The front edge of a locker cabinet needs a frame that finishes the outer skin and carries six doors. The cabinet is 626 mm wide and runs from 427 to 1,296 mm above the floor, with R77 corners; its underside is open for 360 mm, from 84 mm off the left side, seen from the doors, to 182 mm off the right one. The 1.9 mm skin ends at x = 214, the doors' faces lie at x = 242, and the inner lining runs 17 mm inside the cabinet's outline, 17.8 mm under the roof, and ends at x = 226. Twelve hinges, six a side, are screwed through the lining at x = 206 with two M4 screws each, 40 mm apart, at heights 602, 772, 882.5, 1,012.5, 1,106.5 and 1,178. The hinges turn on pins at x = 237 and stop the doors at 105 degrees. Someone may lean with 100 N on an open door, 280 mm from its hinges. People touch this frame daily. 200 a year.

The closest hinges are 71.5 mm apart, so a person leaning down on the door loads each with 100 × 280 / 71.5 = 390 N, across its screws: the upper one outward, the lower one inward. Someone who pushes the door against its stop pries both hinges off the lining about its front edge, 20 mm from the screws. That pulls their four threads with 100 × (280 + 11) / 20 = 1,460 N, about 360 N each. Thin folded sheet would hold M4 threads poorly; an extruded section can be thick just where the screws are.

I draw a section 17 mm deep in 6063: 2 mm walls outside, and a 5 mm leg against the lining, tapped M4 straight through. A lip reaches 6 mm under the skin's edge with 0.6 mm of play and hides it. Lip and leg have lead-ins, because the frame slides on from the front. The outer nose is rounded R12 for hands, and the face stands 4 mm behind the doors. Inside, the nose is rounded R10, for an even 2 mm; R8 would thin its wall to 1.2 mm.

The bar is cut 2.6 m long and bent soft, soon after quenching, round four corners to follow the R77 outline. Its ends stop at the open underside, where one has only 3 mm of straight beyond its bend, too little to grip; so the bar is trimmed to about 2.4 m after bending. It is then aged to T6, the 24 holes are drilled and tapped, and it is painted white.

CAD program (build123d, mm):

```python
"""Door surround. x points out through the doors, z up from the floor.

FRONT and REAR in the names are the cabinet's left and right sides, seen from the doors. The "back" section is for a frame at the cabinet's back and is not built here.
"""

import math
from build123d import *

SHEET_T = 1.9
FRONT_Y, REAR_Y, BOTTOM_Z, ROOF_Z, SHELL_R = -254, 372, 427, 1296, 77
FACE_X, BACK_X, FRAME = 242, -224, 17
SHELL_X, TUNNEL_Y = (-210, 214), (-170, 190)
DOOR_GAP = 3
ROW_GAP = 5
ROW_Z = (545, 829, 1066)
OPEN_FRONT, OPEN_REAR, OPEN_TOP, OPEN_R = FRONT_Y + FRAME, REAR_Y - FRAME, ROOF_Z - FRAME, SHELL_R - FRAME
DOOR_ROWS = [(ROW_Z[0] + ROW_GAP / 2, ROW_Z[1] - ROW_GAP / 2), (ROW_Z[1] + ROW_GAP / 2, ROW_Z[2] - ROW_GAP / 2),
             (ROW_Z[2] + ROW_GAP / 2, OPEN_TOP - DOOR_GAP)]
DOOR_MID = [(low + high) / 2 for low, high in DOOR_ROWS]
HINGE_SCREW_X = 206
HINGE_PITCH = 40
HINGE_Z = [mid + s * off for mid, off in zip(DOOR_MID, (85, 65)) for s in (-1, 1)] + [DOOR_ROWS[2][0] + 38, OPEN_TOP - OPEN_R - 41]
LIP_PLAY = 0.6


def sin(degrees):
    return math.sin(math.radians(degrees))


def tan(degrees):
    return math.tan(math.radians(degrees))


def across_y(y):
    """The plane at y, with x to the right and z up; it faces -y."""
    return Plane.XZ.offset(-y)


def polygon(points, radii=0, plane=Plane.XY):
    """A closed sketch with rounded corners."""
    radii = radii if isinstance(radii, (list, tuple)) else [radii] * len(points)
    edges, corners = [], [Vector(*p) for p in points]
    ends = []
    for k, (here, r) in enumerate(zip(corners, radii)):
        a, b = (corners[k - 1] - here).normalized(), (corners[(k + 1) % len(corners)] - here).normalized()
        half = a.get_angle(b) / 2
        start, end = (here + a * (r / tan(half)), here + b * (r / tan(half))) if r else (here, here)
        if r:
            edges.append(Edge.make_three_point_arc(start, here + (a + b).normalized() * (r / sin(half) - r), end))
        ends.append((start, end))
    edges += [Edge.make_line(ends[k - 1][1], ends[k][0]) for k in range(len(ends)) if (ends[k - 1][1] - ends[k][0]).length > 1e-6]
    face = Face(Wire(edges))
    return Sketch([plane.location * (face if face.normal_at().Z > 0 else -face)])


def rods(d, spots, z0, z1, plane=Plane.XY, mode=Mode.ADD):
    """Round bosses from z0 to z1, square to a plane."""
    with Locations(*(plane.location * Pos(x, y, (z0 + z1) / 2) for x, y in spots)):
        Cylinder(d / 2, abs(z1 - z0), mode=mode)


def holes(d, spots, z0, z1, plane=Plane.XY):
    """Round holes from z0 to z1, square to a plane."""
    rods(d, spots, z0, z1, plane, Mode.SUBTRACT)


HINGE_HOLES = [(HINGE_SCREW_X, z + s * HINGE_PITCH / 2) for z in HINGE_Z for s in (-1, 1)]
SURROUNDS = {  # edge of the shell, face, outer and inner nose radius, end of the lip under the shell, end of the inner leg
    "door": (SHELL_X[1], FACE_X - 4, 12, 5, SHELL_X[1] - 6, HINGE_SCREW_X - 12), "back": (SHELL_X[0], BACK_X, 10, 0, SHELL_X[0] + 5, SHELL_X[0] + 6)}
SURROUND_WALL, SURROUND_LEG = 2, 5
SURROUND_PATH = [(TUNNEL_Y[0] - 4, BOTTOM_Z + FRAME / 2), (FRONT_Y + FRAME / 2, BOTTOM_Z + FRAME / 2), (FRONT_Y + FRAME / 2, ROOF_Z - FRAME / 2),
                 (REAR_Y - FRAME / 2, ROOF_Z - FRAME / 2), (REAR_Y - FRAME / 2, BOTTOM_Z + FRAME / 2), (TUNNEL_Y[1] + 4, BOTTOM_Z + FRAME / 2)]


def surround_section(name):
    """The extruded section, as x and depth under the cabinet's outside."""
    edge, face, r, eased, lip, leg = SURROUNDS[name]
    way, w, under_shell = math.copysign(1, face - edge), SURROUND_WALL, SHEET_T + LIP_PLAY
    points = [(edge, 0), (face, 0), (face, FRAME), (leg + way * 3, FRAME), (leg, FRAME - 1.5), (leg, FRAME - SURROUND_LEG),
              (face - way * w, FRAME - SURROUND_LEG), (face - way * w, w), (edge + way * w, w), (edge + way * w, under_shell + w),
              (lip, under_shell + w), (lip, under_shell + 1), (lip + way * 3, under_shell), (edge, under_shell)]  # leg and lip have lead-ins
    return polygon(points, [0, r, eased, 0, 0, 0, 0, r - w, 0, 0, 0, 0, 0, 0])  # the nose keeps its wall all round


name = "door"
screws = HINGE_HOLES

with BuildPart() as part:
    with BuildLine(Plane.YZ) as path:
        FilletPolyline(*SURROUND_PATH, radius=SHELL_R - FRAME / 2)
    start = Plane(origin=(0, SURROUND_PATH[0][0], BOTTOM_Z), x_dir=(1, 0, 0), z_dir=(0, -1, 0))
    sweep(start.location * surround_section(name), path.line)
    holes(4, screws, 0, SURROUND_LEG, across_y(OPEN_FRONT))
    holes(4, screws, -SURROUND_LEG, 0, across_y(OPEN_REAR))

result = part.part
```
